Three 10 kV conductors pass through an earthed steel wall 8 mm thick, and each needs an insulating body; that makes 120 a year. The conductor is a copper bar, 40 x 5 mm with 2 mm corner radii and 460 mm long, with a 13.5 mm hole at its middle, and at least 75 mm must stay bare at each end for its joint. The wall has a 115 mm hole on the bar's axis and M6 threads at ±60 mm both ways from it; the next axis is 220 mm away. Insulation is for 12 kV and 75 kV impulse: 120 mm through air from bare bar to earthed metal, and 200 mm along the surface. The air is unheated and can be damp.

Epoxy cast straight round the bar insulates it and seals it in one step, and the resin keys into the bar's middle hole. Porcelain would need a separate seal at each end.

The body is 300 mm long, so 80 mm of bar stays bare at each end. From there it is 143 mm to the flange, and 135 mm to the far face of the 8 mm wall.

A smooth body of that length would fall short on creepage. Three ribs on each side bring the surface path to about 220 mm. They are 108 mm across and so pass through the 115 mm hole. Their flanks slope, which lets them leave the mould, and their edges are rounded by 3 mm.

The flange is 150 mm square and 14 mm thick, with four 6.6 mm holes. The mould opens across the axis, so a slide forms those holes.

CAD program (CadQuery, mm):

```python
"""Wall bushing."""

import cadquery as cq

CLEAR = {4: 4.5, 6: 6.6, 8: 9, 10: 11, 12: 13.5, 16: 17.5}
HV_BAR_W = 40
HV_BAR_T = 5
HV_BAR_EDGE = 2
WALL_BUSHING_L = 300
WALL_BAR_L = 460
WALL_FLANGE_T = 14
WALL_BOLTS = [(x, z) for x in (-60, 60) for z in (-60, 60)]


def make_bushing_bar():
    bar = cq.Workplane("XY").box(HV_BAR_W, HV_BAR_T, WALL_BAR_L).edges("|Z").fillet(HV_BAR_EDGE)
    holes = (
        cq.Workplane("XZ")
        .pushPoints([(0, k * (WALL_BAR_L / 2 - 20)) for k in (-1, 0, 1)])  # the resin keys into the middle one
        .circle(CLEAR[12] / 2)
        .extrude(HV_BAR_T, both=True)
    )
    return bar.cut(holes)


half = WALL_BUSHING_L / 2
ribs = [point for z in (50, 85, 120) for point in ((38, z - 9), (54, z - 4), (54, z + 4), (38, z + 9))]
side = [(45, WALL_FLANGE_T / 2), *ribs, (34, half), (0, half)]

body = (
    cq.Workplane("XZ")
    .polyline([(r, -z) for r, z in side[::-1]] + side)
    .close()
    .revolve(360, (0, 0, 0), (0, 1, 0))
    .edges("%CIRCLE")
    .filter(lambda edge: WALL_FLANGE_T < abs(edge.Center().z) < half - 1)
    .fillet(3)
)

flange = (
    cq.Workplane("XY")
    .box(150, 150, WALL_FLANGE_T)
    .edges("|Z")
    .fillet(15)
    .faces(">Z")
    .workplane(origin=(0, 0, 0))
    .pushPoints(WALL_BOLTS)
    .hole(CLEAR[6])
)

result = body.union(flange).cut(make_bushing_bar())
```
